Job: a finger knob that is also the landing face of a depth stop on a laboratory pipettor.

It is fixed for good on the upper end of an M4 threaded rod, which enters it by 6 mm. Below it stands a 6 mm round post whose top is 48 mm above the deck. Screwed right down, the knob must let an anodised aluminium column land 60 mm above the deck. The column presses with up to 480 N, and its side edge lies only 1 mm beyond the rod's axis, so it covers about 70% of the knob. Another block passes 5 mm from the axis.

Fingers turn it against light friction, and it is wiped with 70% ethanol. Each station has two: 400 a year.

The lowest landing leaves 60 - 48 = 12 mm, and that is the knob's height. For the diameter I take 6 mm, the same as the post, which stays 2 mm clear of the passing block and needs no turning down from bright bar.

Stainless 303 cuts cleanly and stands the ethanol. An M4 thread 7.5 mm deep is tapped from below, enough for the 6 mm of rod. The drilled hole ends 3.1 mm under the top, so the landing face stays whole.

A 0.5 mm chamfer keeps the rim from marking the column or the fingers. It leaves a flat 5 mm across, of which the column covers about 14.7 mm². The pressure is 480 / 14.7 = 33 MPa, low for both metals.

CAD program (OpenSCAD, mm):

```openscad
// Post knob.

$fn = 96;

PITCH = 0.7;  // M4
POST_D = 6;
THUMB_H = 12;
THUMB_EDGE = 0.5;
THUMB_M = 4;
THUMB_TAP = 7.5;
eps = 0.01;

// Blind hole going up from z = 0
module drill(d, deep) {
    translate([0, 0, -eps])
        cylinder(d = d, h = deep + eps);
}

module tap(m, deep) {
    drill(m - PITCH, deep + 2 * PITCH);
    drill(m, deep);
}

module post() {
    rotate_extrude()
        polygon([
            [0, 0],
            [POST_D / 2, 0],
            [POST_D / 2, THUMB_H - THUMB_EDGE],
            [POST_D / 2 - THUMB_EDGE, THUMB_H],
            [0, THUMB_H]
        ]);
}

difference() {
    post();
    tap(THUMB_M, THUMB_TAP);
}
```
